- Behind a spinning candy head, floss and sticky sugar land on the chamber's steel back wall. This part takes them instead, and comes off for washing.
- Positions: x to the right, z up from the floor, mm. The head's axis is at x 1,170, 290 in front of the wall.
- Area to protect: at least x 1,000 to 1,280, z 550 to 1,150.
- Room: deck at z 530, ceiling at z 1,170, side wall at x 1,338. Nothing may catch a wiping cloth.
- The wall has four M4 nuts, at x 1,120 and 1,282, z 548 and 1,148.
- Wiped with warm water daily; pressed on by hand.
- 300 a year.

A surface that is wiped every day should have no folds or pockets, so this is a plain flat plate, 311 x 624 mm, with 3 mm corners. It spans x 983 to 1,294 and z 536 to 1,160, which covers the area asked for and leaves 6 mm above the deck and 10 mm under the ceiling.

It is laser-cut from 2 mm DC01 and powder-coated, edges included. The left edge stands 137 mm past the nearest screws. That does no harm, because the plate lies on the wall and the wall takes the push of a hand.

Four 4.5 mm holes suit the M4 nuts with 0.25 mm of play all round. The outer ones lie 12 mm from the edges. Low button heads stand only 2.2 mm proud, so a cloth doesn't catch on them. At 311 x 624 x 2 mm it weighs 3 kg, so one person can lift it out.

The part in build123d (millimetres):

```python
"""Splash plate."""

import math
from build123d import *

CUT = Mode.SUBTRACT
BACK = (0, 1, 0)
CLEAR = {3: 3.4, 4: 4.5, 5: 5.5, 6: 6.6, 8: 9}  # clearance holes; a hole at a screw's own size is tapped


def facing(point, way):
    """A place whose +z points that way."""
    return Plane(origin=point, z_dir=way).location


def rounded(points):
    """A polygon; a third number rounds that corner."""
    ends = []
    for before, here, after in zip([points[-1], *points], points, [*points[1:], points[0]]):
        p, r = Vector(*here[:2]), here[2] if len(here) > 2 else 0
        a, b = (Vector(*before[:2]) - p).normalized(), (Vector(*after[:2]) - p).normalized()
        half = math.radians(a.get_angle(b)) / 2
        ends.append((p + a * (r / math.tan(half)), p + (a + b).normalized() * (r / math.sin(half) - r), p + b * (r / math.tan(half))) if r else (p,))
    with BuildSketch() as s:
        with BuildLine():
            for this, following in zip(ends, [*ends[1:], ends[0]]):
                if len(this) == 3:
                    ThreePointArc(*this)
                if (this[-1] - following[0]).length > 1e-6:
                    Line(this[-1], following[0])
        make_face()
    return s.sketch


def oblong(x0, x1, y0, y1, r=0):
    return rounded([(x0, y0, r), (x1, y0, r), (x1, y1, r), (x0, y1, r)])


def along_y(sketch, y0, y1, mode=Mode.ADD):
    """Extrudes a sketch drawn in (x, z)."""
    extrude(Plane.XZ.offset(-y0) * sketch, y1 - y0, dir=BACK, mode=mode)


def rods(d, starts, way, length, mode=Mode.ADD):
    with Locations(*[facing(p, way) for p in starts]):
        Cylinder(d / 2, length, align=(Align.CENTER, Align.CENTER, Align.MIN), mode=mode)


def holes_y(d, points, y0, y1):
    rods(d, [(x, y0, z) for x, z in points], BACK, y1 - y0, CUT)


T = 2  # cabinet sheet
WALL_Y = 550
SPLASH = (983, 1294, 536, 1160)  # plate on the chamber's back wall, behind the head
SPLASH_SCREWS = [(x, z) for x in (1120, SPLASH[1] - 12) for z in (SPLASH[2] + 12, SPLASH[3] - 12)]

with BuildPart() as p:
    along_y(oblong(*SPLASH, 3), WALL_Y - T, WALL_Y)
    holes_y(CLEAR[4], SPLASH_SCREWS, WALL_Y - T, WALL_Y)

result = p.part
```
